The drive-side tower of a centring vise needs a nut, 400 a year. Lengths are from the floor of the tower's bore, positive towards its open end.

The spindle is M24 x 2, left-hand. The bore is 40 mm in diameter; a 32 mm hole continues 9 mm beyond the floor. A circlip lies 25 mm from the floor on the open side. The spindle pulls the nut onto the floor with up to 40 kN.

A 10 mm pin, coming in radially at 12 mm, must stop rotation against about 50 Nm; its tip is 14.2 mm from the axis. The nut should find the spindle's axis by itself. Grease arrives in a ring gallery in the bore, from 0 to 4 mm. Each end needs a soft threaded wiper, 3 mm thick, 27 mm in diameter with a 28 mm rib. A right-handed version exists, and fitters must be able to tell them apart.

I want the longest thread the space allows, so the nut is 34 mm long and fills both the bore and the smaller hole. The wipers leave 28 mm of thread, 14 turns, at about 37 MPa. It is turned from 42CrMo4 and nitrided for wear.

The body is 39.9 mm and the nose 31.8 mm, so the nut can float sideways onto the spindle. Its shoulder bears on the floor over about 384 mm², or 104 MPa at 40 kN. The pin's socket is 10.5 mm, loose enough to allow the float, and leaves about 2 mm of steel over the thread.

A 2.5 mm hole, 3 mm from the floor, leads grease from the gallery to the thread. Chamfered edges ease the nut into its bore. A groove 0.8 mm wide round the body marks the left hand.

The part in CadQuery (millimetres):

```python
"""Left-hand nut. x runs from the end of the nose towards the bore's open end, so the bore's floor is at x = 9.

ARCH_DEPTH, BORE_FLOOR and NUT_PIN_X are measured from the tower's inner face, 13 mm before the nose.
"""

import cadquery as cq

ARCH_DEPTH = 13
BORE_D = 40
BORE_FLOOR, NOSE_D = 22, 32
NUT_PIN_X = 34
GREASE_HOLE_D = 2.5
GREASE_HOLE_X = 12
SPINDLE_D = 24
SEAM_W = 0.8
SEAM_DEPTH = 0.4
NUT_L, NUT_PLAY, NUT_EDGE, NUT_BACK_EDGE = 34, 0.1, 0.5, 0.2  # it floats between shoulder and circlip
SOCKET_D, SOCKET_Z, MARK_X = 10.5, 14.2, 29  # the pin's socket, and the groove that marks a left hand
WIPER_D, WIPER_T, RIB_D, RIB_T = 27, 3, 28, 1.3  # threaded to the spindle's root, snapped into each end of a nut


def make_wiper():
    return (
        cq.Workplane("XY")
        .polyline([
            (0, SPINDLE_D / 2), (WIPER_T, SPINDLE_D / 2), (WIPER_T, RIB_D / 2), (WIPER_T - RIB_T, RIB_D / 2),
            (WIPER_T - RIB_T, WIPER_D / 2), (0, WIPER_D / 2),
        ])
        .close()
        .revolve(360, (0, 0, 0), (1, 0, 0))
    )


shoulder = BORE_FLOOR - ARCH_DEPTH
nose, body = (NOSE_D - 2 * NUT_PLAY) / 2, (BORE_D - NUT_PLAY) / 2

nut = (
    cq.Workplane("XY")
    .polyline([
        (0, SPINDLE_D / 2), (NUT_L, SPINDLE_D / 2), (NUT_L, body - NUT_BACK_EDGE), (NUT_L - NUT_BACK_EDGE, body),
        (MARK_X, body), (MARK_X, body - SEAM_DEPTH), (MARK_X - SEAM_W, body - SEAM_DEPTH), (MARK_X - SEAM_W, body),
        (shoulder + NUT_EDGE, body), (shoulder, body - NUT_EDGE), (shoulder, nose),
        (NUT_EDGE, nose), (0, nose - NUT_EDGE),
    ])
    .close()
    .revolve(360, (0, 0, 0), (1, 0, 0))
)

wiper = make_wiper()
nut = nut.cut(wiper).cut(wiper.rotate((0, 0, 0), (0, 0, 1), 180).translate((NUT_L, 0, 0)))

socket = (
    cq.Workplane("XY", origin=(NUT_PIN_X - ARCH_DEPTH, 0, SOCKET_Z))
    .circle(SOCKET_D / 2)
    .extrude(body)
)
grease_hole = (
    cq.Workplane("XZ", origin=(GREASE_HOLE_X, 0, 0))
    .circle(GREASE_HOLE_D / 2)
    .extrude(BORE_D / 2)
)

result = nut.cut(socket).cut(grease_hole)
```
